A pressure washer's bypass valve is set by a screwed cap that compresses its spring. One turn of the cap changes the pressure by 26 bar, so it must not creep under motor vibration. Design the part that holds the cap where the factory sets it.

The cap has a 22 mm hexagon and runs on a brass M18 × 1 male thread. At the normal setting, 11 mm lies between the cap's lower face and a fixed collar below; the 2 mm next to the collar have no thread. Service staff must be able to release the part with ordinary spanners and follow the cap when they lower the pressure. It gets wet. 3,000 a year.

A thin nut jammed against the cap loads the shared thread in opposite directions and takes out its play. It needs nothing more on the cap than a flat face.

The nut is 5 mm high. That gives five pitches of the M18 × 1 thread and leaves 6 mm above the collar for running it back. Its hexagon is 22 mm, like the cap's, so two equal spanners do the job. This leaves 2 mm of wall at the flats.

It is brass C360, tapped and parted from hexagon bar, so only the ends need turning. Brass doesn't rust onto the wet thread. Both ends are chamfered, so either face can go against the cap.

CAD program (CadQuery, mm):

```python
"""Unloader locknut."""

import cadquery as cq

CAP_HEX = 22
LOCKNUT_H = 5

# outer edge as (diameter, z); the polyline below closes it along the axis
LOCKNUT = [(CAP_HEX, 0), (25.6, 1), (25.6, LOCKNUT_H - 1), (CAP_HEX, LOCKNUT_H)]

hexagon = (
    cq.Workplane("XY")
    .workplane(offset=-1)
    .polygon(6, CAP_HEX, circumscribed=True)
    .extrude(51)
    .rotate((0, 0, 0), (0, 0, 1), 30)
)

nut = (
    cq.Workplane("XZ")
    .polyline([(0, 0), *[(d / 2, z) for d, z in LOCKNUT], (0, LOCKNUT_H)])
    .close()
    .revolve(360, (0, 0, 0), (0, 1, 0))
    .intersect(hexagon)
    .faces(">Z")
    .workplane(origin=(0, 0, LOCKNUT_H))
    .hole(18)
)

result = nut
```
